- Takes the torque from a servo motor to the input wheel of a robot's base gearbox.
- Motor shaft, measured from the motor's flange: 19 mm across, shoulder at 15 mm, tip at 32 mm, with a 6 mm wide key and an M6 thread in its end.
- The wheel turns on a parallel axis 92 mm away and lies 16 to 32 mm from the flange. Its teeth will be cut to suit; the step should be between 3.2 and 3.5 to 1.
- 20 N m at the peak, 8 N m continuous, up to 5,000 rpm, in both directions.
- The motor is fitted with this part already on it, through a 52 mm hole.
- Runs in grease. 1,500 a year.

With 92 mm between the axes and module 2, the two gears share 92 teeth. 21 and 71 give 3.38 to 1, and the pinion's tips measure 46 mm, so it passes the 52 mm hole with 3 mm all round.

At the peak the teeth carry 20 / 0.021 = 950 N, which over the wheel's 16 mm is about 90 MPa at the root. Wear matters more than strength, so I choose 16MnCr5, hobbed and case-hardened. Only the bore is ground. Each tooth is cut 0.1 mm thin, because it grows in the quench and nothing corrects it afterwards.

The length is 18 mm: it covers the wheel with 1 mm over at each side, and stands 1 mm past the shaft's tip, so an end washer clamps the gear and not the shaft. The broached keyway leaves nearly 6 mm up to the tooth roots.

CAD program (CadQuery, mm):

```python
"""J1 pinion. z = 0 is its end on the shaft's shoulder, 15 mm from the motor's flange; +z points to the shaft's tip."""

import math
import cadquery as cq


def polar(r, angle):
    return r * math.cos(math.radians(angle)), r * math.sin(math.radians(angle))


SHAFT = 19
KEY = (6, 2.8)  # DIN 6885: width, depth in the hub
MODULE, TEETH, WIDTH = 2, 21, 16
BACKLASH = 0.1  # what the spur gear is hobbed thin, since its teeth grow in the quench and are not ground
PRESSURE_ANGLE = math.radians(20)
EDGE = 0.5

length = WIDTH + 2
tip_d = MODULE * (TEETH + 2)
pitch = MODULE * TEETH / 2


def gap_angle(r):
    """Half the angle of an involute gap at a radius."""
    involute = lambda a: math.tan(a) - a
    return math.degrees((math.pi * MODULE / 2 + BACKLASH) / (2 * pitch) - involute(PRESSURE_ANGLE) + involute(math.acos(min(pitch * math.cos(PRESSURE_ANGLE) / r, 1))))


def tooth_gap():
    """One involute gap, centred on +x."""
    base, root, top = pitch * math.cos(PRESSURE_ANGLE), pitch - 1.25 * MODULE, pitch + 1.3 * MODULE
    radii = [base + (top - base) * k / 4 for k in range(5)]
    lower = [polar(r, -gap_angle(r)) for r in radii]
    upper = [polar(r, gap_angle(r)) for r in reversed(radii)]
    return (
        cq.Workplane("XY")
        .moveTo(*polar(root, -gap_angle(root)))
        .lineTo(*lower[0])
        .spline(lower[1:], includeCurrent=True)
        .lineTo(*upper[0])
        .spline(upper[1:], includeCurrent=True)
        .lineTo(*polar(root, gap_angle(root)))
        .close()
        .extrude(length)
    )


blank = (
    cq.Workplane("XY")
    .circle(tip_d / 2)
    .circle(SHAFT / 2)
    .extrude(length)
    .edges("%CIRCLE")
    .chamfer(EDGE)
)

width, depth = KEY
keyway = cq.Workplane("XY").box(SHAFT / 2 + depth, width, length, centered=(False, True, False))

gap = tooth_gap().val()
gaps = (
    cq.Workplane("XY")
    .polarArray(0, 180 / TEETH, 360, TEETH)
    .eachpoint(lambda loc: gap.moved(loc))
)

result = blank.cut(keyway).cut(gaps)
```
